Please design the lid that keeps a sliding end stop in its channel on a robot's base. It comes off when the stop's crushed cups are renewed.

Coordinates: x outward from the robot's axis, y along the channel from its middle. The lid lies on the channel's outer wall, whose flat top runs from x = 294 to 312 and has M8 threads at x = 303, y = 0, ±65 and ±130. The slider is 66 mm long. Its outer side is at x = 293.8 and its top 0.2 mm below the wall's.

It travels 58 mm each way, and up to 43 mm more while it crushes a cup. The cups are 28 mm across, centred on x = 274, and must be free to bulge upward as they fold. In such a crash one end of the slider lifts with about 7.3 kN. The place is dusty and splashed. We need 400 a year.

The lid has to overlap the slider but leave the cups open. It is a strip 28 mm wide, from x = 286 to 314, so it laps the slider by 7.8 mm and covers only the outer 2 mm of a cup.

While it crushes a cup, the slider's end reaches y = 33 + 58 + 43 = 134 mm. The strip is 296 mm long and reaches 148, so it holds the slider down to the end.

A short lip also keeps the prying small. Tilting about the wall's outer edge, the lifting force puts 7.3 × (312 − 286)/(312 − 303) = 21 kN on the nearest M8, if that screw takes it alone. A class 12.9 screw is tightened to about 32 kN.

It is laser-cut from 6 mm S235 with five 9 mm holes, tumbled to take off the burrs, and powder-coated. Its bending in a crash is still to be tested.

The part in build123d (millimetres):

```python
"""Stop lid."""

from typing import NamedTuple
from build123d import *

X, Y, Z = Vector(1, 0, 0), Vector(0, 1, 0), Vector(0, 0, 1)
CLEAR = {3: 3.4, 4: 4.5, 5: 5.5, 6: 6.6, 8: 9, 10: 11, 12: 13.5, 16: 17.5}
BRACKET_T = 6


def corners(x, y):
    return [(x, y), (-x, y), (-x, -y), (x, -y)]


def rounded_face(points):
    """A polygon of corners (x, y) or (x, y, radius)."""
    shape = Face(Wire.make_polygon([p[:2] for p in points]))
    for x, y, radius in (p for p in points if len(p) == 3):
        shape = shape.fillet_2d(radius, [shape.vertices().sort_by_distance((x, y, 0))[0]])
    return shape


def oblong(length, width, radius, x=0, y=0):
    return [(x + u, y + v, radius) for u, v in corners(length / 2, width / 2)]


CHANNEL_X = (254, 294)
STOP_WALL = 18
SLIDER_L = 66
STOP_TRAVEL = 58
PAD_L = 75
CHANNEL_END = STOP_TRAVEL + SLIDER_L / 2 + PAD_L
STOP_LID_HOLES = [(CHANNEL_X[1] + STOP_WALL / 2, y) for y in range(-130, 131, 65)]


class Plate(NamedTuple):
    """An outline with holes (diameter, places), tapped holes and windows. With `leg`, the outline ends at x = 0, where the sheet turns up."""
    thickness: float
    outline: list
    holes: list = []
    taps: list = []
    windows: list = []
    leg: "Plate" = None

    @property
    def radius(self):
        return 1.5 * self.thickness

    @property
    def leg_plane(self):
        """The leg's outer face; its x runs on from the bend."""
        outer = self.radius + self.thickness
        return Plane((outer, 0, outer), Z, -X)


STOP_LID = Plate(BRACKET_T, oblong(28, 2 * CHANNEL_END - 36, 6, CHANNEL_X[1] + 6), [(CLEAR[8], STOP_LID_HOLES)])  # it laps the slider and leaves the pads room to fold
sizes = STOP_LID

with BuildPart() as sheet:
    for flat, on in [(sizes, Plane.XY)] + [(sizes.leg, sizes.leg_plane)] * bool(sizes.leg):
        with BuildSketch(on):
            add(rounded_face(flat.outline))
            for d, places in flat.holes + flat.taps:
                with Locations(*places):
                    Circle(d / 2, mode=Mode.SUBTRACT)
            for window in flat.windows:
                add(rounded_face(window), mode=Mode.SUBTRACT)
        extrude(amount=sizes.thickness, dir=on.z_dir)
    if sizes.leg:
        edge = sheet.faces().filter_by(Plane.YZ).filter_by_position(Axis.X, -0.01, 0.01)
        revolve(edge, Axis((0, 0, sizes.radius + sizes.thickness), -Y), 90)

result = sheet.part
```
